The stem joins a pipette's thumb button to its steel plunger rod and slides in the round mouth of the volume drive. With the plunger up, and heights taken from the mouth's rim, the rod's 2.8 mm end reaches from 3.1 mm below to 5.4 mm above, and the button's shoulder sits 18 mm above, with a hollow spigot 7.08 mm across and 3 mm long that carries a 0.25 mm bead 2 mm down; the mouth is 10 mm wide at the rim and narrows to 9.2 mm at 28 mm depth, and a screw's end stands 22 mm below the rim. The stem moves down by up to 15.6 mm under as much as 40 N from the thumb, is wiped with 70% ethanol at 5 to 40 °C, and is needed 50,000 times a year.

A visible sliding part that takes a push and is wiped with ethanol suits moulded PP. It is drawn lengthwise out of a closed cavity, so no parting line runs along the surface that moves in the mouth.

The stem is 21 mm long, so its lower end stays 3 mm inside the mouth when the plunger is up. It tapers from 9.6 mm at the top to 9.2 mm near the bottom. This is the draft for the tool, and it follows the narrowing mouth with about 0.15 mm a side left at the deepest point.

The rod presses into a 2.76 mm blind bore, 8.4 mm deep, and pushes on a floor 1.3 mm thick. At 40 N the floor shears at 40/(π × 2.76 × 1.3) = 3.5 MPa.

Above the floor the stem is cored out, which leaves a wall of about 1.3 mm and a socket for the button. The shallow groove for the button's bead is stripped off its core, which PP allows.

CAD program (OpenSCAD, mm):

```openscad
// Stem, upright, with its lower end at z = 0; with the plunger up, the mouth's rim is at z = 3.
// PLATFORM, NUT_Z, SCREW_Z, ROD_Z and STEM_Z are heights above the lower rim of the pipette's handle, where the mouth's rim is at 115.5.

$fn = 96;

PIN_PRESS = 0.01;
RING = 0.25;
PITCH = 0.635;
OVERRUN = 0.2;
OVER = OVERRUN * PITCH;
PLATFORM = 55;
NUT_L = 8;
NUT_LEAD = 2.5;
SCREW_TAIL = 2;
NUT_Z = PLATFORM + NUT_LEAD - NUT_L;
SCREW_Z = NUT_Z - SCREW_TAIL - OVER;
ROD_L = 75;
HEAD_H = 1.5;
KNURL_D = 2.8;
ROD_Z = SCREW_Z - HEAD_H;
STEM_Z = 112.5;
STEM_L = 21;
STEM_R = 4.8;
STEM_BORE_R = 3.5;

// Revolves a profile of (radius, height) about Z.
module spin(points) {
    rotate_extrude() polygon(points);
}

// A bead round a seat, or its groove, which is shallow enough to be stripped off its core.
module ring_bead(radius, z) {
    spin([
        [radius - 0.3, z - 0.6],
        [radius, z - 0.6],
        [radius + RING, z - 0.2],
        [radius + RING, z + 0.2],
        [radius, z + 0.6],
        [radius - 0.3, z + 0.6]
    ]);
}

hole = ROD_Z + ROD_L - STEM_Z;

module stem() {
    difference() {
        spin([
            [0, hole],
            [KNURL_D / 2 - 2 * PIN_PRESS, hole],
            [KNURL_D / 2 - 2 * PIN_PRESS, 0],
            [STEM_R - 0.45, 0],
            [STEM_R - 0.2, 0.3],
            [STEM_R, STEM_L],
            [STEM_BORE_R + 0.03, STEM_L],
            [STEM_BORE_R - 0.12, hole + 1.3],
            [0, hole + 1.3]
        ]);
        ring_bead(STEM_BORE_R, STEM_L - 2);
    }
}

stem();
```
